- Closes the open front of an air duct, and carries a sensor head and a power board.
- The unit leans forward, so this is the duct's low wall and water runs down it, toward -X.
- Datum: middle of the duct; X up, Y across.
- Duct's seal: reaches X ±116, Y ±78.
- Screw ears, for 2.9 mm screws: (60.5, ±57), (-72.5, ±57), (±119.5, ±50).
- Sensor barrels pass through: 20 mm at X 3 and -22, 12 mm at X 35, all on Y 0.
- Rubber bung of the filter: neck 15.1 x 141.6 mm at X 90.
- Head: M3 fixings at (54, -48), (-54, 48); 3 mm pegs from the duct at (54, 48), (-54, -48).
- Power board: fixings at (-66, ±45), (-107, ±45).
- A battery slides 9 mm up, then lifts out past it: X -37 to 46 in all, Y -61.5 to -80.5.
- Case walls: Y ±83.
- Ammonia. 1,000 a year.

Water and ammonia lie on this wall, so it is 304 stainless. I take 1.2 mm sheet, which holds press-in nuts and standoffs. A turret punch cuts the holes and outline and also draws the ports' lips in the same set-up.

The ports are 21 and 13 mm, 0.5 mm clear of the barrels all round. Each has a lip drawn 2.5 mm into the duct. Without it, water running down the sheet would go straight into the gap round the sensor.

The slot for the bung is 14.5 x 141 mm, which squeezes the rubber by 0.3 mm on each side.

The outline follows the duct: 158 mm wide at the ends to cover the seal, and 112 mm at the waist, so the battery passes with 5.5 mm to spare. Screw and peg holes are 3.4 mm. The head's nuts and the board's standoffs press into 4.2 mm holes.

The model, in CadQuery:

```python
"""Deck."""

import cadquery as cq

PAD_T = 12
FILTER_X = 83.5
FILTER_SLOT = (14.5, 141)
COVER_SCREW = (54, 48)
SHEET_T = 1.2
SHEET_CORNER = 3
FAN_ROOM = 12
BRIDGE_SCREW = (119.5, 50)
EAR = (60.5, 57)
DECK_WAIST, DECK_MOUTH, DECK_END, DECK_CORNER = (52, 56), (76, 79), 126, 4
M3_CLEAR = 3.4
M3_CLINCH = 4.2
POWER_SCREW = (45, 20.5)
POWER_X = -86.5
GAS_X = (3, -22)
GAS_D = 20
PROBE_X = 35
PROBE_D = 12
PORT_PLAY = 0.5
PORT_LIP = 2.5
FILTER_T = SHEET_T + PAD_T
SLOT_X = FILTER_X + FILTER_T / 2


def corners(x, y, about=(0, 0)):
    return [(about[0] + i * x, about[1] + j * y) for i in (1, -1) for j in (-1, 1)]


def both_funnels(upper):
    """These points at +X, +Y, and their like in the other three quarters, anticlockwise; those at -X lie FAN_ROOM further out."""
    side = [*upper[::-1], *[(-x - FAN_ROOM, y) for x, y in upper]]
    return side + [(x, -y) for x, y in side[::-1]]


EARS = both_funnels([EAR])
DECK_SCREWS = EARS + corners(*BRIDGE_SCREW)
COVER_SCREWS, COVER_PEGS = ([(side * COVER_SCREW[0], side * hand * COVER_SCREW[1]) for side in (1, -1)] for hand in (-1, 1))
POWER_SCREWS = corners(*POWER_SCREW[::-1], (POWER_X, 0))
CELLS = [*[(x, GAS_D) for x in GAS_X], (PROBE_X, PROBE_D)]


def deck_outline():
    funnels, (x, y) = both_funnels([DECK_WAIST, DECK_MOUTH]), (DECK_END, DECK_MOUTH[1])
    end = [(x - DECK_CORNER, -y), (x, DECK_CORNER - y), (x, y - DECK_CORNER), (x - DECK_CORNER, y)]
    return end + funnels[:4] + [(-x, -y) for x, y in end] + funnels[4:]


slot = (
    cq.Workplane("XY", origin=(SLOT_X, 0, 0))
    .rect(*FILTER_SLOT)
    .extrude(SHEET_T)
    .edges("|Z")
    .fillet(SHEET_CORNER)
)
deck = cq.Workplane("XY").polyline(deck_outline()).close().extrude(SHEET_T).cut(slot)

# The deck is the duct's low wall: each sensor's port has a drawn lip that leads water round it
for x, d in CELLS:
    port = cq.Workplane("XY", origin=(x, 0, -PORT_LIP))
    lip = port.circle(d / 2 + PORT_PLAY + SHEET_T / 2).extrude(PORT_LIP)
    bore = port.circle(d / 2 + PORT_PLAY).extrude(PORT_LIP + SHEET_T)
    deck = deck.union(lip).cut(bore)

deck = (
    deck.faces(">Z")
    .workplane(origin=(0, 0, SHEET_T))
    .pushPoints(DECK_SCREWS + COVER_PEGS)
    .hole(M3_CLEAR)
    .faces(">Z")
    .workplane(origin=(0, 0, SHEET_T))
    .pushPoints(POWER_SCREWS + COVER_SCREWS)
    .hole(M3_CLINCH)
)

result = deck
```
